Job: carry and guide two sliding cabinet doors, one behind the other, along the floor of a glued wooden opening 1107 long.

Heights are from the floor. The doors are 18 thick, with mid-planes 23.5 apart and lower edges at 4.5. Each has a groove 3.9 wide along the middle of its lower edge, and in it two acetal glides whose flat bearing faces are at 10. A door weighs 5 kg; somebody leaning on it adds up to 50 N sideways at its foot. The doors travel 531 and are moved by children, so they must run easily.

The floor has pilots for 3 mm countersunk screws midway between the doors, at 160 and 480 either side of the centre. Expect crumbs and dust. The cabinets need 600 tracks a year.

Each door needs a thin rail under its groove, and one channel gives both. I use an extrusion in aluminium 6063-T6, 26 mm wide and 10 mm high, with 2.5 mm walls throughout. The legs' centres are then 23.5 mm apart and their tops meet the glides. In a 3.9 mm groove a leg has 0.7 mm of play on each side.

The channel is open and shallow, so it can be wiped out.

A 50 N sideways push at the top of a leg acts 7.5 mm above the web. Even if only 50 mm of leg resists, that is 375 Nmm on 52 mm³, about 7 MPa.

The door's foot passes only 2 mm above the web, so the four screw heads are countersunk flush. The track is sawn to 1105 mm, 1 mm short at each end, so that it goes into an opening that is already glued.

The part in CadQuery (millimetres):

```python
"""Track."""

import cadquery as cq

CASE_L = 1143
PLY = 18
INSIDE_L = CASE_L - 2 * PLY
CLEARANCE, HEAD = {3: 3.4, 3.5: 4, 4: 4.5, 4.8: 5.5, 8: 9}, {3: 6, 3.5: 7, 4: 8}
TRACK_W = 26
TRACK_T = 2.5
TRACK_H = 10
TRACK_END_PLAY = 1  # at each end, so that a sawn track goes into the glued case
TRACK_L = INSIDE_L - 2 * TRACK_END_PLAY
TRACK_SCREW_XS = (-480, -160, 160, 480)
height = TRACK_H

channel = cq.Workplane("XY", origin=(0, 0, TRACK_T)).box(
    TRACK_L, TRACK_W - 2 * TRACK_T, height, centered=(True, True, False)
)
track = (
    cq.Workplane("XY")
    .box(TRACK_L, TRACK_W, height, centered=(True, True, False))
    .cut(channel)
    .copyWorkplane(cq.Workplane("XY", origin=(0, 0, TRACK_T)))
    .pushPoints([(x, 0) for x in TRACK_SCREW_XS])
    .cskHole(CLEARANCE[3], HEAD[3], 90)
)

result = track
```
